A small robot car rolls on two of these, each with a rubber tyre stretched on. Sizes in mm; the datum is the middle of the tread, positive outward.

- Shaft: 5.4 across, 3.7 across two flats. The flats run from -7.4 to the shaft's end at +0.4. Both sizes are taken at -7.4; from there each side leans in by 0.6°, which leaves 5.24 and 3.54 at the end.
- Screw: 2 mm, 8 long, with a 5.3 washer face, driven into the shaft's end from outside. At least 6 mm must enter.
- Tyre: 8 wide, relaxed bore 50.2, with an inner groove 54.6 across and 3 wide. It must not creep off when the car turns on the spot.
- The gearbox's nearest fixed point is at -6.8; nothing may stick out beyond +4.
- Load: up to 2 N of weight, 0.23 N·m if the motor stalls against a held wheel.
- Light, and stiff enough to run true; 40,000 a year.

I mould it in ABS, which is stiff, light and tough enough for a fall from a desk.

The rim's seat is 51.2 mm across, so the tyre sits 2 % stretched. A ridge 3 mm wide and 55.6 mm across fills the tyre's groove and stops it creeping sideways. The ridge makes the mould part in the middle of the rim.

The socket has 0.1 mm of play on the shaft and holds the flats over 5.4 mm. A stall torque of 0.23 N·m then presses on them with about 8 MPa on average, easy for ABS. The shaft bottoms on a 1.6 mm floor, and the screw clamps that floor, with 6.4 mm left to enter the shaft.

Five spokes, 3.7 mm thick, join hub and rim, with slots along their middles to keep the walls thin. Pockets round the socket do the same in the hub, where a solid lump would sink and pull the bore out of shape.

The model, in FreeCAD:

```python
"""Wheel."""

import FreeCAD as App
import Part
from FreeCAD import Vector
from math import hypot, radians, tan

wheel_w = 8
overall_w = 109
wheel_y = (overall_w - wheel_w) / 2
tapper_hole = 2.2
lead_in = 0.3
draft, bore_draft = 1, 0.6  # degrees, on moulded walls and in bores
skin = 0.05  # how far a short round wall leans
shaft_d, shaft_flats, shaft_end = 5.4, 3.7, 18.4  # the TT gearmotor's output shaft
flats_from = 10.6
gearbox_y = 32.5
rim_bore_d, rim_d, rim_draft = 47.4, 51.2, 0.2
ridge_d, ridge_w, rim_edge_r = 55.6, 3, 0.4  # the ridge keeps the tyre on
spokes, spoke_t, spoke_root_w = 5, 3.7, 6.8
spoke_tip_w, spoke_edge_r, spoke_blend_r = 5.4, 0.5, 0.8
spoke_slot_w, spoke_slot_from = 2.2, 11
spoke_slot_to, spoke_slot_r = 22.3, 0.8
hub_d, hub_face, hub_back = 17.6, 2, -3
hub_hole_d, hub_hole_pitch = 3, 12.8
hub_boss_d, hub_boss_end, hub_pocket_d = 8.4, -5, 14.6
hub_bar_w, socket_play = 5.2, 0.1
socket_floor = gearbox_y + shaft_end - wheel_y
O, Z = Vector(0, 0, 0), Vector(0, 0, 1)
TOL = 1e-3


def turned(*corners):
    """Half a section through the z axis, from corners (r, z)."""
    points = [Vector(r, 0, z) for r, z in corners]
    return Part.Face(Part.makePolygon(points + points[:1]))


def bar(width, length, z0, z1, taper):
    """A bar along y, of the given width at z0, that narrows toward z1."""
    w0 = width / 2
    w1 = w0 - abs(z1 - z0) * tan(radians(taper))
    corners = [(-w0, z0), (w0, z0), (w1, z1), (-w1, z1), (-w0, z0)]
    section = Part.makePolygon([Vector(x, -length / 2, z) for x, z in corners])
    return Part.Face(section).extrude(Vector(0, length, 0))


def bore(x, y, d, z0, z1, taper):
    """A hole of diameter d halfway up, as a solid; a positive taper narrows it upward."""
    r0, r1 = (d / 2 + way * (z1 - z0) / 2 * tan(radians(taper)) for way in (1, -1))
    return Part.makeCone(r0, r1, z1 - z0, Vector(x, y, z0))


def shaft_tip(play):
    """The double-flatted end that takes the wheel, with play: the wheel's socket."""
    z0 = socket_floor - shaft_end + flats_from
    r0 = (shaft_d + play) / 2
    r1 = r0 - (socket_floor - z0) * tan(radians(bore_draft))
    pin = Part.makeCone(r0, r1, socket_floor - z0, Vector(0, 0, z0))
    return pin.common(bar(shaft_flats + play, 2 * shaft_d, z0, socket_floor, bore_draft))


hub_r, bore_r, rim_r, half = hub_d / 2, rim_bore_d / 2, rim_d / 2, wheel_w / 2

# spoke
root, tip = hub_pocket_d / 2 + lead_in, (bore_r + rim_r) / 2
inset = spoke_t / 2 * tan(radians(2 * draft))
sections = []
for z, d in ((-spoke_t / 2, inset), (0, 0), (spoke_t / 2, inset)):
    root_y, tip_y = spoke_root_w / 2 - d, spoke_tip_w / 2 - d
    corners = [(root, -root_y), (tip, -tip_y), (tip, tip_y), (root, root_y), (root, -root_y)]
    sections.append(Part.makePolygon([Vector(x, y, z) for x, y in corners]))
spoke = Part.makeLoft(sections, True, True)
slot = Part.makeBox(spoke_slot_to - spoke_slot_from, spoke_slot_w, spoke_t,
                    Vector(spoke_slot_from, -spoke_slot_w / 2, -spoke_t / 2))
slot = slot.makeFillet(spoke_slot_r, [e for e in slot.Edges if abs(e.CenterOfMass.z) < TOL])
spoke = spoke.cut(slot)
spoke = spoke.makeFillet(spoke_edge_r, [
    e for e in spoke.Edges
    if abs(abs(e.CenterOfMass.z) - spoke_t / 2) < TOL and hub_r < e.CenterOfMass.x < bore_r])

# hub
hub = turned((0, hub_face), (hub_r - skin, hub_face), (hub_r, 0),
             (hub_r - skin, hub_back), (0, hub_back)).revolve(O, Z, 360)
hub = hub.makeFillet(rim_edge_r, [
    e for e in hub.Edges
    if isinstance(e.Curve, Part.Circle) and abs(e.CenterOfMass.z - hub_face) < TOL])

# pockets, with the seam of the ring inside the bar
inside, outside, lean = hub_boss_d / 2 + 2 * skin, hub_pocket_d / 2, 2 * skin
pockets = turned((inside, hub_back), (outside, hub_back),
                 (outside - lean, socket_floor), (inside + lean, socket_floor)).revolve(O, Z, 360)
pockets = pockets.rotated(O, Z, 90)
pockets = pockets.cut(bar(hub_bar_w, hub_d, socket_floor, hub_back, draft))

# wheel
side = [(bore_r + rim_draft, half), (rim_r, half), (rim_r, ridge_w / 2), (ridge_d / 2, ridge_w / 2)]
wheel = turned((bore_r, 0), *side, *[(r, -z) for r, z in reversed(side)]).revolve(O, Z, 360)
wheel = wheel.makeFillet(rim_edge_r, [
    e for e in wheel.Edges
    if isinstance(e.Curve, Part.Circle)
    and min(abs(e.Curve.Radius - r) for r in (bore_r + rim_draft, ridge_d / 2)) < TOL])
wheel = wheel.fuse([spoke.rotated(O, Z, i * 360 / spokes) for i in range(spokes)]).removeSplitter()
on_bore = [e for e in wheel.Edges
           if all(abs(hypot(v.X, v.Y) - bore_r) < rim_draft and abs(v.Z) < spoke_t / 2 + skin
                  for v in e.Vertexes)]
wheel = wheel.makeFillet(spoke_blend_r, [e for e in on_bore if e.Length < spoke_root_w])
wheel = wheel.fuse(hub).removeSplitter()
wheel = wheel.cut(pockets)
boss = Part.makeCylinder(hub_boss_d / 2, hub_back - hub_boss_end, Vector(0, 0, hub_boss_end))
wheel = wheel.fuse(boss).removeSplitter()
wheel = wheel.cut(shaft_tip(socket_play))
wheel = wheel.makeChamfer(lead_in, [
    e for e in wheel.Edges
    if all(abs(v.Z - hub_boss_end) < TOL and hypot(v.X, v.Y) < hub_boss_d / 2 - lead_in
           for v in e.Vertexes)])
wheel = wheel.cut(Part.makeCylinder(tapper_hole / 2, hub_face - hub_boss_end, Vector(0, 0, hub_boss_end)))
for y in (-hub_hole_pitch / 2, hub_hole_pitch / 2):
    wheel = wheel.cut(bore(0, y, hub_hole_d, hub_back, hub_face, draft))

result = wheel
Part.show(result)
```
